On top of a servo motor, the power socket needs a raised, watertight seat with room for four soldered leads.

Datum: the socket's vertical axis at the level of the motor frame's top; x forward, z up; mm.

- Below: a machined pad at z 5, from x −21.5 to x 5. It has M3 threads at x 0.5 and −18.7, y ±25.5, and a window 12 long and 20 wide centred on x −5. A gasket round the window stands 0.2 proud in a recess.
- Forward of x 5 lies the frame's unmachined top, at z 0.
- Above: socket flange 35 square, M3 screws on a 27 square. Its body is 24 across and reaches 5 below the flange; the solder cups reach 9 below. A flat ring gasket, 33.4 across and 1 thick, goes under the flange.
- Socket seat no higher than z 37.
- The socket is earthed through this piece.
- IP67; coolant spray; 20,000 a year.

Earthing and sealing meet at the same faces here. I put the socket's gasket in a recess 34 across and 0.8 deep, so that it is squeezed by a fifth while the flange corners seat on bare metal. Underneath, the foot meets the pad in the same way.

Die-cast A380 gives the shape directly; only the two sealing faces, the step beside the pad and the holes are machined. The seat is at z 25, which leaves 9 mm between the solder cups and the floor of the 28 mm room at z 7. A slot in that floor opens onto the window.

The foot is 58 wide and takes the four M3 screws outside the box walls. Forward of the pad the apron stays 1 mm above the frame, since an unmachined top would otherwise lift the box off its gasket. Four holes cored from below thin the heavy corners and limit porosity.

CAD program (CadQuery, mm):

```python
"""Power box."""

import math
import cadquery as cq

flange = 130
front_l = 18
frame_l = 80
rear_l = 26.5
frame_at = front_l
rear_at = frame_at + frame_l
housing_at = rear_at + rear_l
edge_r = 1.5
stock, draft, short_draft, core_draft = 0.5, 1, 1.5, 3
blend = 0.8
gasket_t = 0.8
pitch_of = {2.5: 0.45, 3: 0.5, 4: 0.7, 5: 0.8, 6: 1}
clearance_of = {2.5: 2.9, 3: 3.4, 4: 4.5, 5: 5.5, 6: 6.6}
power_thread_l = 7
power_at = 103
pad_h = 5
box_w, box_h, box_bow, foot_w, foot_h, ledge_h = 36, 25, 1.5, 58, 11, 15
foot_screw_y, foot_screw_x = 25.5, (0.5, -18.7)
box_room_d, box_floor, apron_gap = 28, 7, 1
power_recess_d = 34
window_w = 20
window_l = 12
window_x = -5
box_core_spots = [(-15, 14), (-15, -14), (14, 13), (14, -13)]
foot_back, foot_front = power_at - housing_at, power_at - rear_at
foot_spots = [(x, y) for x in foot_screw_x for y in (foot_screw_y, -foot_screw_y)]
power_holes = 27


def square_spots(pitch, x=0, y=0):
    return [(x + i * pitch / 2, y + j * pitch / 2) for i in (1, -1) for j in (1, -1)]


def lean(depth, angle=core_draft):
    return depth * math.tan(math.radians(angle))


def rounding(before, corner, after, r):
    """Start, middle and end of the arc of radius r that rounds a corner."""
    back, on = (before - corner).normalized(), (after - corner).normalized()
    half_angle = back.getAngle(on) / 2
    reach = r / math.tan(half_angle)
    return corner + back * reach, corner + (back + on).normalized() * (r / math.sin(half_angle) - r), corner + on * reach


def rounded_corners(points):
    """Each corner of a polygon as an arc's three points, or as one point if it has no third number to round it."""
    plain = [cq.Vector(*p[:2]) for p in points]
    return [rounding(plain[k - 1], plain[k], plain[(k + 1) % len(plain)], p[2]) if len(p) > 2 else (plain[k],) for k, p in enumerate(points)]


def outline(points, plane):
    corners = rounded_corners(points)
    last = corners[-1][-1]
    sketch = cq.Workplane(plane).moveTo(last.x, last.y)
    for corner in corners:
        if (corner[0] - last).Length > 1e-6:
            sketch = sketch.lineTo(corner[0].x, corner[0].y)
        if len(corner) > 1:
            sketch = sketch.threePointArc((corner[1].x, corner[1].y), (corner[2].x, corner[2].y))
        last = corner[-1]
    return sketch.close()


def rectangle_points(x0, y0, x1, y1, r):
    return [(x0, y0, r), (x1, y0, r), (x1, y1, r), (x0, y1, r)]


def tap_drill(d):
    return round(d - pitch_of[d], 2)


def drilled_depth(d, depth):
    return depth + 3 * pitch_of[d]


def cored(d, depth, x, y, z):
    """The hole that a tapered core pin leaves above a place on a face that looks down."""
    return cq.Solid.makeCone(d / 2, d / 2 - lean(depth, 9.6 / math.sqrt(depth)), depth, pnt=cq.Vector(x, y, z))


def roots(casting, z):
    """The edges where walls rise from the flat faces at z."""
    floor = [edge for face in casting.faces("|Z").vals() if abs(face.Center().z - z) < 1e-3 for edge in face.Edges()]
    walls = [face for face in casting.faces().vals() if face.Center().z - z > 0.01]
    return [edge for face in walls for edge in face.Edges() if any(edge.isSame(other) for other in floor)]


foot_z, apron_x = pad_h, foot_front + 0.5


def cast_power_box():
    side, parting_z = box_w / 2 + 0.5, foot_z - stock
    parting = cq.Plane.XY(origin=(0, 0, parting_z))
    bowed_front = [(side, -side, 2.5), (side + 2 * box_bow, 0, 95), (side, side, 2.5)]
    casting = outline([*bowed_front, (-side, side, 2.5), (-side, -side, 2.5)], parting).extrude(box_h - parting_z, taper=short_draft)
    # The apron in front of the pad, which stays clear of the frame's extruded top
    apron = outline([*bowed_front, (apron_x, side, 1), (apron_x, -side, 1)], parting).extrude(parting_z - apron_gap, taper=core_draft)
    casting = casting.union(apron.rotate((0, 0, parting_z), (1, 0, parting_z), 180))
    foot = outline(rectangle_points(foot_back, -foot_w / 2, foot_front, foot_w / 2, edge_r), parting)
    casting = casting.union(foot.extrude(foot_h - parting_z, taper=2 * draft))
    ledge = outline(rectangle_points(foot_back, 0.5 - side, 0, side - 0.5, edge_r), parting)
    casting = casting.union(ledge.extrude(ledge_h - parting_z, taper=2 * draft))
    for level in (foot_h, ledge_h):
        casting = casting.newObject(roots(casting, level)).fillet(blend)
    # Ejector marks between the screws
    for y in (foot_screw_y - 1, 1 - foot_screw_y):
        casting = casting.cut(cq.Solid.makeCone(2.3, 2.5, 0.3, pnt=cq.Vector(sum(foot_screw_x) / 2, y, foot_h - 0.3)))
    # Room for the receptacle and the window below it
    top = box_h + stock
    room = outline([(0, box_floor), (box_room_d / 2, box_floor, 1), (box_room_d / 2 + lean(top - box_floor, 2.3), top), (0, top)], cq.Plane.XZ())
    casting = casting.cut(room.revolve(360, (0, 0), (0, 1)))
    window = outline(rectangle_points(window_x - window_l / 2, -window_w / 2 + 1, window_x + window_l / 2 + 1, window_w / 2 - 1, 5), parting)
    casting = casting.cut(window.extrude(box_floor - parting_z, taper=2 * core_draft))
    # The thick corners are cored from below
    for x, y in box_core_spots[:2]:
        casting = casting.cut(cored(5, 8.5, x, y, parting_z))
    for x, y in box_core_spots[2:]:
        casting = casting.cut(cored(6, 13.5, x, y, apron_gap))
    return casting


pad_room = cq.Workplane("XY").box(flange, 2 * flange, foot_z, centered=(False, True, False)).translate((apron_x - flange, 0, 0))

box = (
    cast_power_box()
    .cut(pad_room)
    .copyWorkplane(cq.Workplane("XY", origin=(0, 0, foot_h)))
    .pushPoints(foot_spots)
    .hole(clearance_of[3], foot_h)
    .copyWorkplane(cq.Workplane("XY", origin=(0, 0, box_h)))
    .pushPoints([(0, 0)])
    .hole(power_recess_d, gasket_t)
    .pushPoints(square_spots(power_holes))
    .hole(3, power_thread_l)
    .pushPoints(square_spots(power_holes))
    .hole(tap_drill(3), drilled_depth(3, power_thread_l))
)

result = box
```
